A gimbal's yoke is nylon, and is screwed to two aluminium motor bells by six M2.5 screws. Nylon creeps under a screw head, and the joint goes slack. Each screw therefore needs a small part that takes its clamping load past the nylon.

- The nylon is 3.5 mm thick between the bell's face and the seat under the screw head.
- At each screw the yoke can spare a hole of up to 5 mm, and a recess of up to 7 mm round the head.
- The screw head is 4.7 mm across and clamps with about 600 N.
- The nylon must still be held against the bell.
- The part stays in the yoke when the screws are out.
- It gets wet, next to anodised aluminium.
- 900 a year.

The load has to run from screw head to bell through metal. A flanged sleeve does that, and its flange also keeps the nylon down. It is turned from 303 bar in one chucking, a quick job for 900 a year.

Under the flange it is 3.5 mm long, nominally as long as the nylon is thick. Printed nylon easily varies by 0.1 mm, though: if it is thicker, the flange lands first and the nylon carries the screw again, and if it is thinner, it lies loose. So the yoke's seats are milled after printing to leave 3.40 to 3.45 mm of nylon, and the sleeve is held to 3.5 ± 0.02 mm. It is bonded with its foot and the yoke's face on one flat plate, and the adhesive fills the 0.03 to 0.12 mm left under the flange. The foot then always stands on the bell, and the flange holds the nylon without play. The body is 4 mm outside and 2.7 mm inside. At its chamfered foot the ring is 3.6 mm across, or 4.5 mm², and 600 N gives about 135 MPa. Stainless carries that without yielding.

The flange is 6 mm across and 0.5 mm thick. The 4.7 mm head lies wholly on it, and it stands out 1 mm beyond the body all round to hold the nylon down. The 0.2 mm chamfer at the foot helps the sleeve into its hole, where it is bonded.

The part in OpenSCAD (millimetres):

```openscad
// Yoke sleeve.

$fn = 96;

// metal sleeves take the screws' load through printed nylon
limiter_d = 4;
limiter_bore = 2.7;
limiter_flange = [6, 0.5];  // diameter, thickness
yoke_grip = 4;

// Revolves (diameter, length) points about Z.
module turned(profile) {
    rotate_extrude()
        polygon([for (p = profile) [p[0] / 2, p[1]]]);
}

// From the foot to the flange, on which the screw's head bears.
function limiter_profile() =
    let (flange = limiter_flange[0], thick = limiter_flange[1]) [
        [limiter_d - 0.4, 0],
        [limiter_d, 0.2],
        [limiter_d, yoke_grip - thick],
        [flange, yoke_grip - thick],
        [flange, yoke_grip]
    ];

turned(concat([[limiter_bore, 0]], limiter_profile(), [[limiter_bore, yoke_grip]]));
```
